Inside a tool changer's collar, a cam on a piston rod pushes twelve balls outward to lock the tool. Heights run from the rod's end face, tool side positive.

- Rod: 59.9 mm diameter, its end bevelled by 0.95 mm a side over 1.5 mm of length, stroke 20 mm; an M10 screw stands 10.5 mm out of its end.
- Collar bore: 130 mm. At the locked stop there is room up to +18; at the open end a web lies at −4.
- Balls: 19 mm, every 30°. Their centre plane is at +2 at the locked stop and +22 when open. Centres move from 65.3 mm radius (open) to 71.5 mm (locked).
- The tool's 45° cavity flanks must be drawn in by 1 mm, then clamped with the piston about 3 mm before its stop.
- Push: 11.3 kN, at most 18.3 kN. Each ball can press inward with 10.2 kN.
- If air fails, a light spring remains; vibration must not free the tool.
- Greased; 300 a year.

Six millimetres of ball travel and a strong wedge must share 20 mm of stroke. A single 5 degree ramp would need 71 mm. Each track therefore has four slopes: 50 degrees to throw the ball out, a parallel land of about 2 mm, 15 degrees over 3 mm to draw in, and 5 degrees over 6 mm to clamp. The last two give 1.07 mm of draw up to the clamping point. On the land a ball cannot push the cam back, so the light spring is enough there.

The tracks have a radius of 9.75 mm for the 9.5 mm ball, so the load spreads across the groove. They run out through both faces, which lets a ball cutter pass.

Point loads ask for a hard surface: 20MnCr5, turned, track-milled, case-hardened and ground. The outside is 129.9 mm, 0.05 mm a side in the collar. A recess of 60 x 3 mm centres the rod, and 13 mm of metal around the middle takes the M10 thread.

The model, in FreeCAD:

```python
"""Cam, drawn at the locked stop: the rod's end face is at z = 12, the tool side up."""

import FreeCAD as App
import Part
from FreeCAD import Vector
from math import radians, sin, tan

PLAY = 0.05  # a side, off the shaft of a sliding fit
CAM_R = 65
ROD_R = 30
BALL_D, BALL_R, BALL_Z, BALL_ANGLES = 19, 71.5, 14, range(0, 360, 30)
CAM_Z, CAM_TOP, DISH_R, DISH_H, DISH_BLEND, ROD_SEAT, ROD_SEAT_R = 9, 28, 50, 3, 1, 3, 0.8
TRACK_R = 9.75
RAMP_BLEND = 15
KNEE_BLEND = 11
THROW_ANGLE, KNEE_Z, DRAW_ANGLE, DRAW_L, LOCK_ANGLE, LOCK_L = 50, 30, 15, 3, 5, 6

LOCKED_R = BALL_R + TRACK_R - BALL_D / 2
DRAWN_R = LOCKED_R - LOCK_L * tan(radians(LOCK_ANGLE))
LAND_R = DRAWN_R - DRAW_L * tan(radians(DRAW_ANGLE))
TRACK = [(LOCKED_R, CAM_Z - 1), (LOCKED_R, BALL_Z), (DRAWN_R, BALL_Z + LOCK_L), (LAND_R, BALL_Z + LOCK_L + DRAW_L), (LAND_R, KNEE_Z),
         (LAND_R - TRACK_R, KNEE_Z + TRACK_R / tan(radians(THROW_ANGLE)))]


def rounded(points, radius):
    """The edges of an open polyline in XZ, with its corners rounded."""
    points = [Vector(x, 0, z) for x, z in points]
    edges = []
    start = points[0]
    for before, corner, after in zip(points, points[1:], points[2:]):
        u = (before - corner).normalize()
        v = (after - corner).normalize()
        half = u.getAngle(v) / 2
        setback = radius / tan(half)
        arc_start = corner + u * setback
        arc_end = corner + v * setback
        arc_mid = corner + (u + v).normalize() * (radius / sin(half) - radius)
        edges.append(Part.LineSegment(start, arc_start).toShape())
        edges.append(Part.Arc(arc_start, arc_mid, arc_end).toShape())
        start = arc_end
    edges.append(Part.LineSegment(start, points[-1]).toShape())
    return edges


def track_line():
    """The middle line, rounded over its crests; the land ends in a corner."""
    return Part.Wire(rounded(TRACK[:4], RAMP_BLEND) + rounded(TRACK[3:], KNEE_BLEND))


def circles(shape, radius):
    return [e for e in shape.Edges
            if isinstance(e.Curve, Part.Circle) and abs(e.Curve.Radius - radius) < 1e-6]


profile = Part.Wire(Part.makeCircle(TRACK_R, Vector(LOCKED_R, 0, CAM_Z - 1)))
track = track_line().makePipeShell([profile], True, False, 2)  # solid, not Frenet, round corners

cam = Part.makeCylinder(CAM_R - PLAY, CAM_TOP - CAM_Z, Vector(0, 0, CAM_Z))
cam = cam.cut(Part.makeCylinder(DISH_R, DISH_H, Vector(0, 0, CAM_TOP - DISH_H)))
cam = cam.makeFillet(DISH_BLEND, circles(cam, DISH_R))  # rim and floor
cam = cam.cut(Part.makeCylinder(ROD_R, ROD_SEAT, Vector(0, 0, CAM_Z)))
seat = [e for e in circles(cam, ROD_R) if e.Curve.Center.z > CAM_Z + ROD_SEAT / 2]
cam = cam.makeFillet(ROD_SEAT_R, seat)
cam = cam.cut(Part.makeCylinder(10 / 2, CAM_TOP - CAM_Z, Vector(0, 0, CAM_Z)))  # M10 for the piston screw
cam = cam.cut([track.rotated(Vector(0, 0, 0), Vector(0, 0, 1), angle) for angle in BALL_ANGLES])

result = cam
Part.show(result)
```
